Please design the housing over the cameras at the top of a robot's mast. It comes down over a floor plate 124 × 200 mm, which has 4.5 mm holes at x ±54, y ±92 from its centre for M4 × 12 screws from below. The plate is 5 mm thick, and the housing is bedded on it in sealant.

Three cameras look out level, 57 mm above the plate: one to the rear at x 0, two ahead at x ±27. Each sits in a round bezel whose 41.9 mm shank enters 12 mm into the end face and is glued in. The bezel flanges are 80 mm across at the rear and 52 in front. Behind them the cameras are 36 mm thick and reach 62 mm in from the face. They are fitted from below.

It is rained on, hosed down and knocked: allow 100 N sideways. IP65, 60 a year.

Three bezel seats must stay round and tight against water, so I mill the housing from one block of 6061, with no seams. A casting would need much the same machining.

Outside it is 124 × 200 mm, to match the plate, and 109 high, which clears the rear bezel's flange. The hollow is 80 mm deep; the cameras' tops come to 57 + 18 = 75. Walls are 5 mm.

The corners stay solid for four M4 threads, 12 mm deep. Those corners reach behind the front lenses, so the 42 mm lens bores go 16 mm deep to cut clear of them. The two front bores leave 2 mm between the bezel flanges.

Four facets take the roof from 109 mm down to 84 at the corners. The housing is powder coated, with the lens bores and the M4 threads masked: a coat of 0.06 to 0.1 mm takes 0.12 to 0.2 mm off a bore's diameter, and the bezels' shanks have only 0.1 mm of play.

The part in build123d (millimetres):

```python
"""Camera head."""

from functools import cache
from build123d import *

HEAD = (124, 200)
HEAD_WALL = 5
HEAD_EAVES = 84
HEAD_RIDGE = 109
HEAD_SCREWS = [(a * 54, b * 92) for a in (-1, 1) for b in (-1, 1)]
LENS_Z, FRONT_LENS_X, BEZEL_SEAT = 57, 27, 42


def outline(*corners):
    """A closed polygon; a corner (x, y, r) is rounded."""
    with BuildSketch() as sketch:
        Polygon(*[c[:2] for c in corners], align=None)
        for x, y, radius in (c for c in corners if len(c) == 3):
            fillet(sketch.vertices().sort_by_distance((x, y, 0))[0], radius)
    return sketch.sketch


def frame(origin, z, x=None):
    return Plane(origin=origin, x_dir=x, z_dir=z).location


LENS_SEATS = [frame((x, s * HEAD[1] / 2, LENS_Z), (0, s, 0), (1, 0, 0)) for x, s in ((0, -1), (-FRONT_LENS_X, 1), (FRONT_LENS_X, 1))]
HEAD_ROOM = 80
ROOF_FACETS = [Plane(origin=(a * HEAD[0] / 2, b * HEAD[1] / 2, HEAD_EAVES), z_dir=(a / HEAD[0], b / HEAD[1], 0.5 / (HEAD_RIDGE - HEAD_EAVES)))
               for a in (-1, 1) for b in (-1, 1)]


@cache
def make_camera_head():
    x, y = (v / 2 - HEAD_WALL for v in HEAD)
    with BuildPart() as head:
        with BuildSketch():
            RectangleRounded(*HEAD, 4)
        extrude(amount=HEAD_RIDGE)
        for facet in ROOF_FACETS:
            split(bisect_by=facet, keep=Keep.BOTTOM)
        with BuildSketch():  # the corners stay full for the screws
            add(outline((-x, 16 - y, 10), (16 - x, -y, 10), (x - 16, -y, 10), (x, 16 - y, 10), (x, y - 16, 10), (x - 16, y, 10), (16 - x, y, 10), (-x, y - 16, 10)))
        extrude(amount=HEAD_ROOM, mode=Mode.SUBTRACT)
        with Locations(*LENS_SEATS):
            Hole(BEZEL_SEAT / 2, 16)
        with Locations(*[frame((*p, 0), (0, 0, -1)) for p in HEAD_SCREWS]):
            Hole(4 / 2, 12)
    return head.part


result = make_camera_head()
```
